Where a folding drone arm meets the plastic hull, a fixed root must carry the arm and let it swing; 4,000 of this hand are needed a year. Let u run along the arm's axis from the aircraft's middle, v to the left and w up. The hull offers flat pads at w 9 with M3 inserts at (90.5, 12.5), (100, 12.5) and (113.7, -12), in a drafted room that narrows to 32.8 mm at the pads and ends there at u 118.4, with a 24.2 mm hole for what passes through. The root enters from below, set back 14.5 mm, and must then stay where u + v exceeds 82.2. The arm's tongue, 10 mm high with washers, turns on a 4 mm shoulder screw with an M3 end, put in from above at (113.5, 13). A ring threaded M24 × 1.5 locks the arm against a face at u 132.5; the arm's end falls away outward at 1.6° above and below w 0, and the face must match it. Thrust is 35 N at u 335; wires run along the axis in a 9 mm liner. Salt water. A right-hand version is also needed.

The lock's thread must stand 35 N × 214 mm = 7.5 N m at its inner end, in a piece full of pockets. I die-cast it in A380 and cut the thread on a lathe. Paint guards it from salt, but can't last on the thread, which rubs in the ring at each folding, nor in the tapped hole. The ring's thread must be kept greased. The tapped hole must be free of grease, because the pivot screw goes in with thread lock, which keeps the salt out and the swinging arm from loosening the screw. Both threads and scratches will be its weak points.

The casting is symmetrical above and below the arm's axis. Turned over, it makes the right-hand root, so one die serves both. Only the pivot differs: here the upper cheek is drilled 4 mm and the lower one tapped M3.

The stub is slotted on the hinge side for the tongue. That slot lies at mid-height, where upward bending stresses it least.

A tail reaches back to the two inner screws, because the longer lever lowers their pull. The back corner opposite is cut at 45°, so that it clears the hull's bulkhead on the way in.

CAD program (CadQuery, mm):

```python
"""Left hinge root. The pivot screw comes from +w on side 1, where the hinge lies left of the arm, and from -w on side -1."""

from math import radians, tan
import cadquery as cq

DRAFT = 1
REACH = 335
PIVOT_U = 113.5
PIVOT_V = 13
PIVOT_D = 4
SLOT_U = 107
SLOT_HALF = 4.9
CHEEK = 4.1
ROOT_BACK, ROOT_FACE, ROOT_HALF, STUB_END, STUB_BORE, CAST_DRAFT = 102.5, 118.3, 16.3, 132.5, 17, 1.6
ROOT_SCREWS, ROOT_BOSS_D, ROOT_RIB, ROOT_BORE, MOUTH_U, MOUTH_V = [(90.5, 12.5), (100, 12.5), (113.7, -12)], 7.6, 3.4, 9.1, 111, 6.8  # three M3 hold each root to pads in the hull
LOCK_D = 24


def rod_x(x0, x1, d, end_d):
    """A cone along the x axis."""
    return cq.Workplane(obj=cq.Solid.makeCone(d / 2, end_d / 2, x1 - x0, cq.Vector(x0, 0, 0), cq.Vector(1, 0, 0)))


ROOT_TOP = SLOT_HALF + CHEEK
ROOT_HOLE = 3.4


def beyond_stop():
    """All that lies outboard of the root's end face: a flat vee, which matches the drafted end of the arm. The slide that cores the mouth forms it."""
    rise = LOCK_D * tan(radians(CAST_DRAFT))
    return (
        cq.Workplane("XZ")
        .polyline([(STUB_END, 0), (STUB_END + rise, LOCK_D), (REACH, LOCK_D), (REACH, -LOCK_D), (STUB_END + rise, -LOCK_D)])
        .close()
        .extrude(LOCK_D, both=True)
    )


def mouth_core(u, v0, v1, half):
    """A rectangular core that widens with the draft from u to beyond the stub's end."""
    length = STUB_END + 1 - u
    growth = 2 * length * tan(radians(DRAFT))
    return (
        cq.Workplane("YZ", origin=(u, (v0 + v1) / 2, 0))
        .rect(v1 - v0, 2 * half)
        .workplane(offset=length)
        .rect(v1 - v0 + growth, 2 * half + growth)
        .loft(ruled=True)
    )


def root_mouth():
    """The room in which the tongue swings and the wires bend."""
    half = SLOT_HALF + (MOUTH_U - SLOT_U) * tan(radians(DRAFT))
    return (
        mouth_core(SLOT_U, MOUTH_V, ROOT_HALF + 3, SLOT_HALF)
        .union(mouth_core(MOUTH_U, -MOUTH_V, ROOT_HALF, half))
        .union(rod_x(ROOT_FACE, STUB_END + 1, STUB_BORE, STUB_BORE + 0.5))
    )


def root_bore():
    """The wires' way through the root's back."""
    return rod_x(ROOT_BACK - 1, MOUTH_U, ROOT_BORE + 0.8, ROOT_BORE)


def root_casting():
    """Its tail takes the arm's moment to two screws; its slanted back clears the bulkhead as it goes in"""
    plate, r, (tail_u, tail_v), corner = ROOT_FACE - 3, LOCK_D / 2, ROOT_SCREWS[0], 5.5
    outline = [
        (ROOT_BACK, -corner),
        (ROOT_BACK + ROOT_HALF - corner, -ROOT_HALF),
        (ROOT_FACE, -ROOT_HALF),
        (ROOT_FACE, ROOT_HALF),
        (ROOT_BACK, ROOT_HALF),
        (ROOT_BACK, -corner),
    ]
    body = cq.Workplane("XY").placeSketch(cq.Sketch().polygon(outline).vertices().fillet(1)).extrude(ROOT_TOP, taper=DRAFT)
    rib = (
        cq.Workplane("XY")
        .center((tail_u + ROOT_BACK + 1) / 2, tail_v)
        .rect(ROOT_BACK + 1 - tail_u, ROOT_RIB)
        .extrude(ROOT_TOP, taper=DRAFT)
    )
    bosses = (
        cq.Workplane("XY")
        .pushPoints(ROOT_SCREWS[:2])
        .eachpoint(lambda loc: cq.Solid.makeCone(ROOT_BOSS_D / 2 - 0.1, ROOT_BOSS_D / 2 - 0.26, ROOT_TOP).moved(loc))
    )
    stub = (
        cq.Workplane("XY")
        .polyline([(plate, 0), (STUB_END + 0.5, 0), (STUB_END + 0.5, r - 1.2), (STUB_END - 0.7, r), (plate + 0.4, r)])
        .close()
        .revolve(360, (0, 0, 0), (1, 0, 0))
    )
    return (
        body.union(rib)
        .union(bosses)
        .mirror("XY", union=True)
        .union(stub)
        .cut(beyond_stop())
        .cut(root_mouth())
        .cut(root_bore())
    )


side = 1

pivot = cq.Workplane("XY", origin=(PIVOT_U, PIVOT_V, 0))

result = (
    root_casting()
    .cut(pivot.circle(PIVOT_D / 2).extrude(side * ROOT_TOP))
    .cut(pivot.circle(3 / 2).extrude(-side * ROOT_TOP))
    .cut(cq.Workplane("XY").pushPoints(ROOT_SCREWS).circle(ROOT_HOLE / 2).extrude(ROOT_TOP, both=True))
)
```
